Each leg of a welded steel stand ends in a 50 × 50 × 3 mm square tube with 6 mm outer corners, and its open lower end needs a piece that takes an M16 levelling foot on the tube's axis. The loaded stand weighs about 350 kg, may rock on two feet while it is being levelled, and carries vibrating feeders that run at 50 Hz; sixteen pieces a year are needed.

The piece closes the tube and gives the foot its thread, so a thick square plate welded to the tube's end does both. It has the tube's own outline, 50 × 50 mm with 6 mm corners, so it doesn't stick out past the leg.

On two feet, each carries 350 × 9.81 / 2 = 1.7 kN. The plate is 20 mm thick, which gives the M16 thread ten turns. The load is small for that; the length also lessens the stud's tilt in its thread. It doesn't keep the stud from turning under the feeders' vibration: a thin M16 nut, locked against the plate's underside, does that.

S235 welds to the tube without special care. The plate is laser-cut with its hole, tapped, and painted with the stand after welding.

The part in build123d (millimetres):

```python
"""Stand pad."""

from build123d import *

PZ = (0, 0, 1)
TUBE_R = 6
FOOT_PAD_T = 20
STAND_TUBE = 50


def spots(points, out):
    return [Location(Plane(p, z_dir=out)) for p in points]


def turned(profile, places=(Location(),), mode=Mode.ADD):
    """A profile of (radius, z) revolved about z, at each place."""
    body = Solid.revolve(Face(Wire.make_polygon([(r, 0, z) for r, z in profile])), 360, Axis.Z)
    with Locations(*places):
        add(body, mode=mode)


def holes(points, out, d, depth, lead=0, far_lead=0):
    """Plain holes in the face that looks toward out."""
    r = d / 2
    mouth = [(r + lead, 0), (r, -lead)] if lead else [(r, 0)]
    end = [(r, far_lead - depth), (r + far_lead, -depth)] if far_lead else [(r, -depth)]
    turned([(0, 0), *mouth, *end, (0, -depth)], spots(points, out), Mode.SUBTRACT)


def plate(length, width, t, r=0, x=0, y=0, z=0, mode=Mode.ADD):
    with BuildSketch(Plane.XY.offset(z)) as sketch:
        with Locations((x, y)):
            RectangleRounded(length, width, r) if r else Rectangle(length, width)
    extrude(sketch.sketch, t, mode=mode)


side = STAND_TUBE

with BuildPart() as pad:
    plate(side, side, FOOT_PAD_T, TUBE_R)
    holes([(0, 0, FOOT_PAD_T)], PZ, 16, FOOT_PAD_T)

result = pad.part
```
